Cover the electronics of a racing drone. Datum: deck top z 0, craft centre, x aft, y right, in mm.

- Underneath: boards to y ±26; a video unit 33.5 square up to z 27.5; on it a plate, y ±7 from x -23, ±15.5 from x -13 to 17.5 and ±9 from x 20 to 29, top z 29, screw heads to z 30.6, the rear two at (25.6, ±6); on that a satellite receiver to z 34, its top's rear edge at x 21, which must see the sky.
- Nose: camera between side plates, outer faces y ±12, top z 34.5. Its lens looks forward, 10 to 35° up. Its tilt screws, one each side at x -36.2, z 13.3, are turned with the cover on.
- A camera mount rises through the top at x -33 to -17. It carries its own load.
- Antenna leaves at x 43, z 21, raked aft.
- Tail: pillars with outer faces at y ±13.2 take the rear side screws; its box, from x 50.4 aft, stands behind the cover's open end.
- Propellers turn about (±74.2, ±74.2). Their blades sweep a radius of 64.8 at z 12 to 21: keep clear.
- USB-C port faces right at x 3, z 12; reach it with the cover on.
- Motor leads arrive at both flanks, y 34 to 45, from front and rear.
- Fixings, M3: from the sides at (x -25.6, z 29) and (x 27.4, z 19.1); from above at (0, ±44).
- About 6 N of air load at 160 km/h, frequent crashes, heat to let out.
- 1,500 a year.

The cover needs toughness, radio transparency and openings on every side. I choose PA6, injection moulded with a 1.4 mm wall. A thermoformed shell would need each opening trimmed and its screw seats added.

The mould parts at the foot, so main walls lean at least 0.7°. Side slides form vents, screw seats and the 16 x 10.6 mm USB window. The lens opening needs no slide: the nose's front leans 3°, and the mould's halves shut against each other across it.

The roof is at 38.5 mm, which leaves 3 mm over most of the satellite receiver. Low fins stand on it. Behind x 17.5 the back slopes down and leaves only 0.5 mm over the receiver's rear edge. The nose passes the blade tips by 1.7 mm.

The plate under the receiver is a close fit too. Its two rear screw heads, at x 25.6, would clear a full wall by only 0.1 mm, so the inside of the back is eased by 0.4 mm in a 6 mm square over each. That gives them 0.5 mm and leaves 1 mm of wall. The rounded rear corners of the plate's wide part, at x 17.5, would touch a full wall, with an overlap of 0.02 mm. The inside is eased by 0.4 mm beside them too, which gives them just under 0.4 mm and again leaves 1 mm of wall. Side pods reach out to y = ±50 mm, cover the motor leads, and bring two fixings 88 mm apart, which steadies the shell.

The pod screws clamp through steel sleeves 3 mm high, so the nylon isn't squeezed and doesn't creep. At the side screws, pads inside bear on the structure and keep the wall from being drawn in.

The part in CadQuery (millimetres):

```python
"""Canopy."""

import math
import cadquery as cq


def tan(degrees):
    return math.tan(math.radians(degrees))


CLEAR_M3 = 3.2
ROOT_SCREW_R = 44
WALL, DRAFT, ROOF, SHOULDER, NOSE_TOP = 1.4, 0.7, 38.5, 17.5, 34.5
ROOF_F, ROOF_R = (-11, 14.6, ROOF), (14, 14.6, ROOF)
SHOULDER_F, SHOULDER_R = (-14, 24, SHOULDER), (19, 24, SHOULDER)
FLANK_FOOT, JOWL = (-14.4, 24.6, 0), (-27, 15.2, SHOULDER)
NOSE_SIDE = [(-43, 16.1, 0), (0, 16.1, 0), (0, 14.1, ROOF)]
NOSE_EDGE = [(-43, 16.1, 0), (-49, 13.6, 0), (-48.5, 12.8, 23)]
BROW, NOSE_TIP, NECK = (-35.5, NOSE_TOP), (-48.5, 23.5), [(-20.5, NOSE_TOP), (-15.5, ROOF)]
SHUT_OFF = 3  # the nose's front leans so far, since the mould's halves shut on it across the lens opening
NOSE_FRONT = [(NOSE_TIP[0] - NOSE_TIP[1] * tan(SHUT_OFF), 0), NOSE_TIP]
BACK = [(17.5, ROOF), (35, 27), (50, 15.5)]
BLADE_R, HIP, HOCK, TAIL_EDGE = (22, 20.4, SHOULDER), (35, 13.1, 27), (38.3, 18.2, 0), (50, 11, 0)
NAPE, HAUNCH = (17.5, 13.6, ROOF), [(25, 17, SHOULDER), (27, 26, 0), (37.2, 18.4, 0)]
POD_TOP, POD_FOOT = [(24, 8.4), (47.8, 5)], 50
POD_FRONT, POD_REAR, POD_LEAN = [(-15.6, 24), (-15.4, 35), (-8, POD_FOOT)], [(20.5, 24), (19, 34), (8.5, POD_FOOT)], 1.2
POD_MOUTH, POD_SEAT, POD_BOSS_D, POD_BORE = (34, 45.5), 3, 8.4, 6.2
POD_SLEEVE_D = 4.5  # the pod screws clamp the frame through steel sleeves, not through the nylon
POD_RIB_Y, POD_RIB = (32.5, 38), (-11, -4, 10, 1.5)  # ramp from, ramp to, end, height
FIN_Y, FIN, FIN_T = (-10, 0, 10), (-6, 1.5, 18, 2.3), 1.3
SEAM_W, SEAM_DEPTH, SEAM_X = 0.6, 0.35, (-42, 23)
BROW_GROOVES, BROW_PITCH, BROW_GROOVE = 7, 3.4, (-39.2, -36.2, 0.9, 0.45)  # from, to, width, depth
VENTS = [[(39.3, 19.4), (47.3, 11.6)], [(39.5, 14.6), (46.8, 7.6)], [(39.7, 9.8), (45, 4.7)]]
VENT_H = 2.2
SERVICE_WINDOW = (3.5, 14.2, 16, 10.6)  # x, z, length, height; right side only
LENS_OPENING = [(-56, 12.3), (-44, 12.3), (-40, 8)]
MOUNT_OPENING = (-33.6, -16, 12.7)
MAST_OPENING = (38, 5.6)
CHIN = [(-50.8, 12), (-43, 0)]
FRONT_SCREW, REAR_SCREW = (-25.6, 15.5, 29), (27.4, 16.9, 19.1)  # the seats of the canopy's side screws
SIDE_BOSS_D = 7
SCREW_ROOM = (25.6, 6, 3, 1)  # over the rear screw heads of the plate under the receiver: x, y, half width, wall left
CORNER_ROOM = (14.5, 20.5, 17.4, 31.5)  # beside the rear corners of its wide part: x from, x to, half width, top; the wall left is taken off each
PIVOT = (-36.2, 13.3)
CAMERA_W = 20
CHEEK_T = 2
PILLAR_Y = (9.2, 13.2)


def both_sides(half):
    return [*[(x, -y) for x, y in half], *reversed(half)]


def side_plane(y, x=0, z=0):
    """Sketches in x and z at y; they extrude toward -y."""
    return cq.Workplane("XZ", origin=(x, y, z))


def prism(points, y0, y1):
    """A side profile drawn out from y0 to y1."""
    return side_plane(y1).polyline(points).close().extrude(y1 - y0)


def facet(a, b, c, inside, inset):
    a, b, c = cq.Vector(a), cq.Vector(b), cq.Vector(c)
    normal = (b - a).cross(c - a).normalized()
    if normal.dot(a - cq.Vector(inside)) < 0:
        normal = normal * -1
    return cq.Plane(origin=a - normal * inset, normal=normal)


def slope(a, b):
    """Three corners of a face that runs across the aircraft through two side positions."""
    return (a[0], 0, a[1]), (b[0], 0, b[1]), (b[0], 1, b[1])


def faceted(inside, facets, inset=0.0):
    """A convex body: a block trimmed by planes through three corners each, on both sides."""
    body = cq.Workplane("XY", origin=(0, 0, -1 if inset else 0)).box(140, 120, 60, centered=(True, True, False))
    for corners in facets:
        for side in (1, -1):
            plane = facet(*[(x, side * y, z) for x, y, z in corners], inside, inset)
            body = body.cut(cq.Workplane(plane).rect(400, 400).extrude(200))
    return body


def pod_end(a, b):
    lean = POD_LEAN if a[0] < 0 else -POD_LEAN
    return (*a, 0), (*b, 0), (b[0] + lean, b[1], POD_TOP[0][1])


def pod_top(y):
    (y0, z0), (y1, z1) = POD_TOP
    return z0 + (z1 - z0) * (y - y0) / (y1 - y0)


def canopy_body(inset):
    """The canopy as one solid, or with an inset the room under it: cabin, neck, nose, back, haunches and side pods."""
    roof = slope((0, ROOF), (1, ROOF))
    flanks = [(ROOF_F, ROOF_R, SHOULDER_F), (SHOULDER_F, SHOULDER_R, FLANK_FOOT)]
    tail = BACK[-1][0] + 2 * inset
    (y0, z0), (y1, z1) = POD_TOP
    return (
        faceted((0, 0, 10), [roof, *flanks, (ROOF_F, SHOULDER_F, JOWL), (SHOULDER_F, JOWL, FLANK_FOOT), (ROOF_R, SHOULDER_R, BLADE_R),
                             (SHOULDER_R, BLADE_R, (SHOULDER_R[0] + 6, FLANK_FOOT[1], 0)), slope(*NECK), slope(*BACK[:2]), slope((-30, 0), (-30, 1))], inset)
        .union(faceted((-15, 0, 10), [roof, NOSE_SIDE, slope(*NECK), slope((-8, 0), (-8, 1)), slope((-30, 0), (-30, 1))], inset))
        .union(faceted((-30, 0, 10), [slope((0, NOSE_TOP), (1, NOSE_TOP)), NOSE_SIDE, NOSE_EDGE, slope(BROW, NOSE_TIP),
                                      slope(*NOSE_FRONT), slope((-12, 0), (-12, 1))], inset))
        .union(faceted((25, 0, 10), [roof, slope(*BACK[:2]), slope(*BACK[1:]), (NAPE, HIP, HOCK), (HIP, HOCK, TAIL_EDGE),
                                     slope((14, 0), (14, 1)), slope((tail, BACK[-1][1]), (tail + 0.3, 0))], inset))
        .union(faceted((20, 0, 5), [HAUNCH, flanks[1], slope((HOCK[0] + 1, 0), (HOCK[0] + 1, 1)), slope((17, 0), (17, 1)), slope((0, SHOULDER + 3), (1, SHOULDER + 3))], inset))
        .union(faceted((0, 0, 2), [((0, y0, z0), (0, y1, z1), (1, y1, z1)), ((0, y1, z1), (1, y1, z1), (0, POD_FOOT, 0)),
                                   *[pod_end(a, b) for end in (POD_FRONT, POD_REAR) for a, b in zip(end, end[1:])]], inset))
    )


def upright(half, bottom, top):
    """An opening cut from below, whose walls lean in for the mould."""
    points = both_sides([(x, y + (top - bottom) * tan(DRAFT)) for x, y in half])
    return cq.Workplane("XY", origin=(0, 0, bottom)).polyline(points).close().extrude(top - bottom, taper=DRAFT)


def canopy_skin():
    """The outside, with all that the mould's upper half forms."""
    skin = canopy_body(0)
    ramp, knee, end, height = FIN
    for y in FIN_Y:
        skin = skin.union(prism([(ramp, ROOF), (knee, ROOF + height), (end, ROOF + height), (end + 9, ROOF - 6.4), (knee, ROOF - 1)], y - FIN_T / 2, y + FIN_T / 2))
    ramp, knee, end, height = POD_RIB
    for y in [side * y for y in POD_RIB_Y for side in (1, -1)]:
        z = pod_top(abs(y))
        skin = skin.union(prism([(ramp, z - 0.4), (end + 0.6, z - 0.4), (end, z + height), (knee, z + height)], y - FIN_T / 2, y + FIN_T / 2))
    x0, x1, width, depth = BROW_GROOVE
    brow = [(x, NOSE_TOP + (x - BROW[0]) * (NOSE_TOP - NOSE_TIP[1]) / (BROW[0] - NOSE_TIP[0])) for x in (x0, x1)]
    for k in range(BROW_GROOVES):
        y = (k - (BROW_GROOVES - 1) / 2) * BROW_PITCH
        skin = skin.cut(prism([*[(x, z - depth) for x, z in brow], *[(x, z + 1) for x, z in brow[::-1]]], y - width / 2, y + width / 2))
    bores = (
        cq.Workplane("XY", origin=(0, 0, POD_SEAT))
        .pushPoints([(0, ROOT_SCREW_R), (0, -ROOT_SCREW_R)])
        .circle(POD_BORE / 2)
        .extrude(5)
    )
    return skin.cut(bores)


def canopy_hollow():
    """The room and the openings, which the mould's core forms."""
    hollow = canopy_body(WALL)
    # the back is eased from inside over the plate's rear screw heads
    x, y, half, wall = SCREW_ROOM
    (x0, z0), (x1, z1) = BACK[:2]
    fall = (z1 - z0) / (x1 - x0)
    ceiling = [(at, z0 + (at - x0) * fall - wall * math.hypot(1, fall)) for at in (x - half, x + half)]
    for side in (1, -1):
        hollow = hollow.union(prism([*ceiling, *[(at, z - 2) for at, z in ceiling[::-1]]], side * y - half, side * y + half))
    # and the facets beside the rear corners of its wide part, open downward for the core
    front, rear, half, top = CORNER_ROOM
    hollow = (
        hollow
        .union(faceted((17, 0, 10), [(ROOF_R, SHOULDER_R, BLADE_R), slope((front, 0), (front, 1)), slope((rear, 0), (rear, 1)),
                                     slope((0, top), (1, top)), ((0, half, 0), (1, half, 0), (0, half, 1))], wall))
        .union(upright(LENS_OPENING, -1, NOSE_TOP))
        .union(upright([(MOUNT_OPENING[0], MOUNT_OPENING[2]), (MOUNT_OPENING[1], MOUNT_OPENING[2])], NOSE_TOP - 3, ROOF + 1))
        .union(upright([(MAST_OPENING[0], MAST_OPENING[1] - 2), (MAST_OPENING[0] + 2, MAST_OPENING[1]), (55, MAST_OPENING[1])], 12, BACK[1][1]))
        .union(prism([*CHIN, (CHIN[1][0], -1), (CHIN[0][0], -1)], -20, 20))
    )
    inner, outer = POD_MOUTH
    mouth = [(inner - 0.5, -1), (outer + 1.8, -1), (outer, pod_top(outer) - WALL - 0.05), (inner, pod_top(inner) - WALL - 0.05)]
    for side in (1, -1):
        hollow = hollow.union(
            cq.Workplane("YZ").polyline([(side * y, z) for y, z in mouth]).close().extrude(POD_REAR[0][0], both=True)
        )
    for side in (1, -1):
        boss = cq.Solid.makeCone(POD_BOSS_D / 2 - 0.1, POD_BOSS_D / 2 + 0.1, 7, pnt=cq.Vector(0, side * ROOT_SCREW_R, 0))
        sleeve = cq.Workplane("XY", origin=(0, side * ROOT_SCREW_R, 0)).circle(POD_SLEEVE_D / 2 + 0.15).extrude(POD_SEAT + 0.5)
        hollow = hollow.cut(cq.Workplane(obj=boss)).union(sleeve)
        # pads behind the side screws, which bear on the camera's side plates and on the tail's pillars
        r = SIDE_BOSS_D / 2 - 0.6
        for (x, _, z), face, top in ((FRONT_SCREW, CAMERA_W / 2 + CHEEK_T, NOSE_TOP + 1), (REAR_SCREW, PILLAR_Y[1], REAR_SCREW[2] + 9)):
            pad = (
                side_plane(side * face)
                .moveTo(x - r, z)
                .threePointArc((x, z - r), (x + r, z))
                .lineTo(x + r, top)
                .lineTo(x - r, top)
                .close()
                .extrude(-side * 4.5)
            )
            hollow = hollow.cut(pad)
    return hollow


def canopy_side_cuts():
    """Vents, seam, screw holes and the service window, which the mould's side slides form."""
    cuts = (
        cq.Workplane("XY", origin=(sum(SEAM_X) / 2, 0, SHOULDER))
        .box(SEAM_X[1] - SEAM_X[0], 60, SEAM_W)
        .cut(canopy_body(SEAM_DEPTH))
    )
    for (x0, z0), (x1, z1) in VENTS:
        cuts = cuts.union(prism([(x0, z0), (x1, z1), (x1, z1 - VENT_H), (x0, z0 - VENT_H)], -20, 20))
    x, z, length, height = SERVICE_WINDOW
    cuts = cuts.union(side_plane(30, x, z).rect(length, height).extrude(12).edges("|Y").fillet(0.8))
    for side in (1, -1):
        for x, y, z in (FRONT_SCREW, REAR_SCREW):
            cuts = cuts.union(side_plane(side * y, x, z).circle(CLEAR_M3 / 2 + 0.1).extrude(4, both=True))
            cuts = cuts.union(side_plane(side * y, x, z).circle(SIDE_BOSS_D / 2 - 0.4).extrude(-side * 4))
        cuts = cuts.union(side_plane(side * 15.05, *PIVOT).circle(1.3).extrude(3, both=True))
        cuts = cuts.union(side_plane(side * 15.05, *PIVOT).circle(2.8).extrude(-side * 3))
    return cuts


def canopy_rings():
    """Raised seats for the side screws."""
    rings = cq.Workplane("XY")
    for x, y, z in (FRONT_SCREW, REAR_SCREW):
        for side in (1, -1):
            rings = rings.add(side_plane(side * y, x, z).circle(SIDE_BOSS_D / 2).extrude(side * 2.2))
    return rings


result = canopy_skin().union(canopy_rings()).cut(canopy_hollow()).cut(canopy_side_cuts())
```
